- One of three supports that hold an optics mounting plate above a granite bridge.
- The granite seat is the datum. A threaded M6 insert, 13 mm across, is glued in flush with it on the support's axis.
- The plate's underside lies 20 mm above the datum; its M6 screw passes down the axis into the insert.
- The optics weigh 1000 N, shared by the three, so 333 N each, plus the screw's pull of about 5 kN.
- The nearest wall of the recess is 24 mm from the axis.
- Clean room at 22 ±1 °C.
- Yearly need: 36.

The insert decides the diameter. If the support stood on the insert alone, the screw would only clamp those two together and the stone would be held by glue. So the end must reach past 13 mm and land on granite. I take 18 mm, which is 17 mm at the end after a 0.5 mm chamfer. That leaves a ring of 94 mm² on the stone, and even if this ring took all of the screw's 5 kN, it would see 53 MPa in compression. The optics' 333 N hardly counts.

The height is the 20 mm asked for, and a 6.6 mm bore clears the screw. Turned from stainless 304 bar, the part has two plain faces square to its bore and needs no coating.

CAD program (OpenSCAD, mm):

```openscad
// Optics foot.

$fn = 96;

optics_foot = [18, 20];  // outside diameter, length
clearance = 6.6;         // M6
rim = 0.5;               // chamfer of the outer rims
eps = 0.01;

outside = optics_foot[0];
inside = clearance;
length = optics_foot[1];

module chamfered_boss(d, h, c) {
    rotate_extrude()
        polygon([
            [0, 0],
            [d / 2 - c, 0],
            [d / 2, c],
            [d / 2, h - c],
            [d / 2 - c, h],
            [0, h]
        ]);
}

difference() {
    chamfered_boss(outside, length, rim);
    translate([0, 0, -eps])
        cylinder(d = inside, h = length + 2 * eps);
}
```
